One of two hinged doors that close the rear of a shielded data jack, press its wires home and hold its cable. Positions run from the jack's face (y), its middle plane (x) and a centre 8.8 mm below its top (z). The door turns in 1.5 mm seats, 0.85 mm deep, at x 5.3, y 12.5, in faces at z 8.8 and -10.5; the body is 14.5 mm wide and ends at y 17.9. Under it hangs a panel latch, 7.2 mm wide, which a finger presses near y 12.6, z -12.4. Squeezed with up to 100 N, it pushes with 160 N on a wire cap whose two crests end at y 25.5, z ±5.8, and it must open 45°. The other door offers a fixed catch at x -6.8, z -8.45, 1.1 mm high, undercut by 10°, with its crest at y 29.1; beyond z ±5.7 its rear wall steps in to y 28.15, which leaves room for arms that lap it. The cable, 5.5 to 8 mm thick and centred near z -1, has its braid folded back, is bound by a 2.5 mm tie and pulls with 50 N. Yearly need: 500,000.

The door has to conduct, carry hinge pins and latch itself, which suits a zinc die casting, nickel plated. It is open toward the seam, so one core forms the inside.

Each 1.4 mm pin takes 80 N, or 52 MPa in shear. The pins must pass over the body, so the ears are cast curled 0.76 mm open and pressed flat afterwards. Their thickest part, 1.25 mm, strains by 0.76 x 1.25 / 5.6² = 3.0%.

Two ribs, 1.8 mm wide, meet the cap with flat faces at y 25.55. A tongue outside gives the fingers a lever of 15.7 mm.

The lower arm is slit free over 12.7 mm to the catch, which it passes by 0.45 mm. A rigid root would give 285 MPa; I estimate 200, near yield, to be tested.

The half collar has an 8.6 mm bore. It runs on as a cradle with two ridges for the braid and a lip for the tie.

CAD program (FreeCAD, mm):

```python
"""Right door as fitted: its ears are drawn pressed flat, not curled open as cast."""

import math
import FreeCAD as App
import Part
from FreeCAD import Vector

CORE_DRAFT = 0.6
DOOR_DRAFT = 1
BREAK = 0.2
NOSE_W, NOSE_H, NOSE_TOP, EDGE_R = 14.5, 16, 8.8, 0.3
SIDE = NOSE_W / 2
BODY_L = 17.9
WINDOW_H = 19.3
KEEL = NOSE_TOP - WINDOW_H
CHANNEL_X = 3.85
PIVOT_X, PIVOT_Y, EAR_R = 5.3, 12.5, 0.9
PIN_D = 1.4
PIN_L = 0.65
PIN_CHAMFER = 0.15
DOOR_X, DOOR_FRONT, DOOR_REAR, DOOR_TOP, DOOR_WALL, DOOR_R = 7.6, BODY_L + 0.2, 29.4, 10.3, 1, 1.6
DOOR_INSIDE, DOOR_FOOT, DOOR_HEEL, DOOR_KNEE, SEAM, END_PLAY = 6.7, -11.8, -10.3, 19.2, 0.05, 0.05
PAD_X, PAD_Y, PAD_Z, SEAM_NOTCH = 3.2, 15, 9, (1.1, 1.3)
TONGUE_X, TONGUE_R, TONGUE = 8.3, 0.5, [(15.5, 1.4), (16.6, 1.75), (28.2, 3.45), (29.2, 2.8), (31.5, 1.7)]
DIMPLE_Y, DIMPLE = 19.3, (2, 1.1, 0.2)
GRIP = [(22.2, 5.5), (27.2, 8.1), (27.2, 9.9), (22.2, 5.8)]
ARM_Z = 6
ARM_TIP = 7.9
ARM_T = 0.8
PRY_X = 6.8
ARM_Y = DOOR_REAR - ARM_T
ARM_ROOT, ARM_ROOM, ARM_SLIT = 5.9, 0.9, 0.6
CATCH_Z = -8.45
CATCH_RAKE = 10
ARM_WINDOW = 1.6
PRESS_Y, PRESS_Z, PRESS_W, PRESS_R = 25.55, 5.8, 1.8, 0.6
CABLE_D, CABLE_Z, CRADLE_END = 6.6, -1.3, 37
BORE_D, COLLAR_D, COLLAR_END, CRADLE_GAP = 8.6, 10.6, 32.2, 0.3
RIDGE_H, RIDGE_W, RIDGE_YS = 0.2, 0.6, (32.8, 35.6)
LIP_H, LIP_W, LIP_Z = 0.7, 1, -3
BORE_Z = CABLE_Z + (BORE_D - CABLE_D) / 2


def polygon(points):
    """A flat face with the given corners."""
    return Part.Face(Part.makePolygon([*points, points[0]]))


def prism(points, x0, x1, taper=0):
    """A side view (y, z), extruded from x0 to x1; it narrows on its way by the draft angle taper, if convex."""
    near = [Vector(x0, y, z) for y, z in points]
    way = Vector(x1 - x0, 0, 0)
    if not taper:
        return polygon(near).extrude(way)

    # a block, trimmed along each drafted side
    ys, zs = zip(*points)
    solid = Part.makeBox(way.Length, max(ys) - min(ys) + 2, max(zs) - min(zs) + 2, Vector(min(x0, x1), min(ys) - 1, min(zs) - 1))
    middle = sum(near, Vector()) * (1 / len(near))
    reach = 100
    for a, b in zip(near, near[1:] + near[:1]):
        along = (b - a).normalize()
        outward = along.cross(Vector(1, 0, 0))
        if outward.dot(middle - a) > 0:
            outward = outward * -1
        slope = way - outward * (way.Length * math.tan(math.radians(taper)))
        start, end = a - along * reach, a + along * reach
        side = polygon([start - slope, end - slope, end + slope * 2, start + slope * 2])
        solid = solid.cut(side.extrude(outward * reach))
    return solid.Solids[0]


def block(y0, y1, z0, z1, x0, x1, taper=0):
    """A rectangular prism from x0 to x1."""
    return prism([(y0, z0), (y1, z0), (y1, z1), (y0, z1)], x0, x1, taper)


def slab(points, z0, z1):
    """A plan view (x, y), extruded from z0 to z1."""
    return polygon([Vector(x, y, z0) for x, y in points]).extrude(Vector(0, 0, z1 - z0))


def turned(profile):
    """A profile (radius, y), revolved about the axis of the bore."""
    face = polygon([Vector(-r, y, BORE_Z) for r, y in profile])
    return face.revolve(Vector(0, 0, BORE_Z), Vector(0, 1, 0), 360)


def edge_at(shape, x, y, z):
    """The edge whose centre is nearest to a point."""
    return min(shape.Edges, key=lambda e: e.CenterOfMass.distanceToPoint(Vector(x, y, z)))


def flipped(shape):
    """The mirror image below."""
    return shape.mirror(Vector(0, 0, 0), Vector(0, 0, 1))


def rib(y0, y1, z0, z1):
    """A rib on the side wall, with its size given at the seam; it widens toward the wall."""
    root = DOOR_INSIDE + 0.05
    grow = (root - SEAM) * math.tan(math.radians(DOOR_DRAFT))
    return block(y0 - grow, y1 + grow, z0 - grow, z1 + grow, root, SEAM, DOOR_DRAFT)


def both_sides(points):
    """Closes a half outline (y, z) with its mirror image below."""
    return [*points, *[(y, -z) for y, z in points[::-1]]]


def door_prism(wall, rear, depth):
    """A door's side view, a wall inside its skin, drawn from the seam outward."""
    front, top, foot = PIVOT_Y - 2 * EAR_R - wall, DOOR_TOP - wall, DOOR_FOOT + wall
    return prism([(front, foot), (DOOR_KNEE, foot), (rear, DOOR_HEEL + wall), (rear, top), (front, top)], SEAM, depth, DOOR_DRAFT)


def door_tongue():
    """The tongue laps the body, and ends in a thumb tab."""
    shoulder, waist, tip = TONGUE[2:]
    fall = (waist[1] - shoulder[1]) / (waist[0] - shoulder[0])
    tab_fall = (tip[1] - waist[1]) / (tip[0] - waist[0])
    end = (waist[0] + tip[0]) / 2
    blade = prism(both_sides([*TONGUE[:3], (end, waist[1] + fall * (end - waist[0]))]), SIDE, TONGUE_X, 3)
    tab = both_sides([(shoulder[0], waist[1] + tab_fall * (shoulder[0] - waist[0])), tip])

    # the blade's front corners are conical, as its sides have draft
    (y0, z0), (y1, z1) = TONGUE[:2]
    rise = math.atan2(z1 - z0, y1 - y0)
    y, z = y0 + TONGUE_R, z0 + TONGUE_R * math.tan(rise) - TONGUE_R / math.cos(rise)
    height = TONGUE_X - SIDE
    corner = prism([(y, z), (y - 1, z), (y - 1, z + 1), (y - math.sin(rise), z + math.cos(rise))], SIDE, TONGUE_X)
    cone = Part.makeCone(TONGUE_R, TONGUE_R - height * math.tan(math.radians(3)), height, Vector(SIDE, y, z), Vector(1, 0, 0))
    rounded = cone.common(corner)
    blade = blade.cut(corner).fuse(rounded)
    blade = blade.cut(flipped(corner)).fuse(flipped(rounded))

    tongue = blade.fuse(prism(tab, SIDE, TONGUE_X, 3)).removeSplitter()
    return tongue.makeFillet(BREAK, [e for e in tongue.Edges if e.CenterOfMass.x > TONGUE_X - 0.01])


def door_shell():
    """What both doors have, drawn as the right one."""
    ear, front = PIVOT_Y - 2 * EAR_R, PIVOT_Y - EAR_R
    top, foot = DOOR_TOP - DOOR_WALL - 0.12, DOOR_FOOT + DOOR_WALL + 0.12
    inside = door_prism(DOOR_WALL, ARM_Y, DOOR_INSIDE)
    inside = inside.makeFillet(DOOR_R / 2, [edge_at(inside, DOOR_INSIDE, ARM_Y, 0)])
    door = door_prism(0, DOOR_REAR, DOOR_X).cut(inside)
    # the side wall ends behind the body, and leaves two ears
    door = door.cut(block(ear, DOOR_FRONT, foot, top, DOOR_INSIDE, DOOR_INSIDE + DOOR_WALL))
    # pads that stiffen the ears
    door = door.fuse(block(ear, PAD_Y, PAD_Z, top + 0.5, PAD_X, DOOR_X))
    door = door.fuse(block(ear, PAD_Y, foot - 0.5, KEEL - 2 * END_PLAY, PAD_X, DOOR_X)).removeSplitter()

    corner, nose = (DOOR_X, DOOR_REAR - 0.15), (PIVOT_X + EAR_R - 0.2, front - 0.02)
    plan = slab([(0, front + SEAM_NOTCH[1] + 0.05), (SEAM_NOTCH[0] - 0.3, front + SEAM_NOTCH[1]), (SEAM_NOTCH[0], front + 0.07), nose,
                 (DOOR_X, DOOR_FRONT - 0.5), corner, (0, DOOR_REAR - 0.01)], -NOSE_H, NOSE_H)
    plan = plan.makeFillet(DOOR_R, [edge_at(plan, *corner, 0)])
    plan = plan.makeFillet(EAR_R, [edge_at(plan, *nose, 0)])
    door = door.common(plan).removeSplitter()
    door = door.makeFillet(BREAK, [e for e in door.Edges if e.CenterOfMass.x > PIVOT_X and e.CenterOfMass.z > DOOR_TOP - 0.2])

    # room for a finger on the panel latch
    room = slab([(0, front - 0.5), (PIVOT_X - EAR_R + 0.2, front - 0.5), (CHANNEL_X, PIVOT_Y + 0.5), (CHANNEL_X, DOOR_FRONT + 0.1), (0, DOOR_FRONT + 0.5)],
                -NOSE_H, 0)
    door = door.cut(room)

    for face, out in ((NOSE_TOP, 1), (KEEL, -1)):  # bosses and pivot pins, square to the ears
        seat = Vector(PIVOT_X, PIVOT_Y, face + out * END_PLAY)
        boss = Part.makeCylinder(EAR_R - 0.08, 0.7, seat, Vector(0, 0, out))
        pin = Part.makeCylinder(PIN_D / 2, PIN_L, seat, Vector(0, 0, -out))
        pin = pin.makeChamfer(PIN_CHAMFER, [edge_at(pin, PIVOT_X, PIVOT_Y, seat.z - out * PIN_L)])
        door = door.fuse(boss).fuse(pin)

    # ribs whose flat faces roll up the cap's ramps
    press = rib(PRESS_Y, ARM_Y + 0.2, PRESS_Z - PRESS_W / 2, PRESS_Z + PRESS_W / 2)
    press = press.makeFillet(PRESS_R, [edge_at(press, SEAM, PRESS_Y, PRESS_Z)])
    door = door.fuse(press).fuse(flipped(press))

    door = door.fuse(door_tongue())
    door = door.fuse(prism(both_sides(TONGUE[2:4]), SIDE, DOOR_INSIDE))  # it fills the door's round corner
    length, width, depth = DIMPLE
    door = door.cut(Part.makeBox(2 * depth, length, width, Vector(TONGUE_X - depth, DIMPLE_Y - length / 2, -width / 2)))
    grip = prism(GRIP, DOOR_X, TONGUE_X, 3)  # the grips
    door = door.fuse(grip).fuse(flipped(grip)).removeSplitter()

    # half of the collar; its lower part runs on as a cradle, to which the tie binds the cable
    root, wall = COLLAR_D / 2 + 0.03, DOOR_REAR - 0.1
    collar = turned([(0, ARM_Y + 0.2), (root + 0.35, ARM_Y + 0.2), (root + 0.35, wall), (root, wall), (root - 0.1, CRADLE_END), (0, CRADLE_END)])
    neck = [e for e in collar.Edges if isinstance(e.Curve, Part.Circle) and abs(e.Curve.Radius - root) < 0.01]
    door = door.fuse(collar.makeFillet(EDGE_R, neck))
    # a lip keeps the tie on the cradle
    lip = Part.makeCylinder(root - 0.1 + LIP_H, LIP_W, Vector(0, CRADLE_END - LIP_W, BORE_Z), Vector(0, 1, 0))
    lip = lip.cut(block(CRADLE_END - LIP_W, CRADLE_END, LIP_Z, DOOR_TOP, -DOOR_X, DOOR_X))
    door = door.fuse(lip)
    past = CRADLE_END + 1
    slope = math.tan(math.radians(CORE_DRAFT))
    door = door.cut(prism([(COLLAR_END, CABLE_Z), (past, CABLE_Z - slope * (past - COLLAR_END)), (past, DOOR_TOP), (COLLAR_END, DOOR_TOP)], -DOOR_X, DOOR_X))

    # the bore, with two ridges that bite on the braid
    bore_r = BORE_D / 2
    profile = [(0, PRESS_Y), (bore_r, PRESS_Y)]
    for y in RIDGE_YS:
        y0, y1 = y - RIDGE_W / 2, y + RIDGE_W / 2
        profile += [(bore_r, y0), (bore_r - RIDGE_H, y0), (bore_r - RIDGE_H, y1), (bore_r, y1)]
    profile += [(bore_r, CRADLE_END), (0, CRADLE_END)]
    door = door.cut(turned(profile))

    # the halves stand apart, so the tie levers the doors onto their pivots and bonds the shield
    start = DOOR_REAR + 0.2
    gap = CRADLE_GAP + slope * (past - start)
    apart = slab([(-CRADLE_GAP, start), (CRADLE_GAP, start), (gap, past), (-gap, past)], -NOSE_H / 2, NOSE_H / 2)
    door = door.cut(apart)
    return door.cut(block(0, 2 * CRADLE_END, -NOSE_H, NOSE_H, -DOOR_X, SEAM)).removeSplitter()


def arm_slit():
    """What frees the right door's lower arm from floor and rear wall, so that it springs over 13 mm."""
    behind = block(ARM_Y - ARM_ROOM, ARM_Y, DOOR_FOOT, -ARM_Z, SEAM, ARM_ROOT, DOOR_DRAFT)
    behind = behind.makeFillet(EDGE_R, [edge_at(behind, ARM_ROOT, ARM_Y, (DOOR_FOOT - ARM_Z) / 2)])
    above = block(ARM_Y - ARM_ROOM, DOOR_REAR + 0.5, -ARM_Z - ARM_SLIT, -ARM_Z, SEAM, ARM_ROOT, DOOR_DRAFT)
    return behind.fuse(above).removeSplitter()


def arm_window():
    """The lower arm's window for the catch; its end is raked like the catch's."""
    z0, z1 = CATCH_Z - ARM_WINDOW / 2, CATCH_Z + ARM_WINDOW / 2
    window = slab([(0.4, ARM_Y - 0.1), (0.03 - PRY_X, ARM_Y - 0.1), (0.03 - PRY_X - math.tan(math.radians(CATCH_RAKE)), ARM_Y + 0.9), (0.4, ARM_Y + 0.9)], z0, z1)
    return window.makeFillet(EDGE_R, [edge_at(window, 0.4, ARM_Y + 0.4, z) for z in (z0, z1)])


door = door_shell()
# the rear wall steps in before the lower arm
door = door.fuse(rib(ARM_Y - ARM_ROOM - DOOR_WALL, ARM_Y + 0.2, DOOR_HEEL + 0.3, -PRESS_Z + 0.6))
door = door.cut(arm_slit())
# the arms: the upper one laps the left door, the lower one latches it
for z0, z1 in ((ARM_Z, DOOR_TOP), (DOOR_HEEL, -ARM_Z - ARM_SLIT)):
    arm = block(ARM_Y, DOOR_REAR, z0, z1, SEAM, -ARM_TIP, CORE_DRAFT)
    door = door.fuse(arm.makeChamfer(BREAK, [edge_at(arm, -ARM_TIP, DOOR_REAR, (z0 + z1) / 2)]))
door = door.cut(arm_window())

result = door.removeSplitter()
Part.show(result)
```
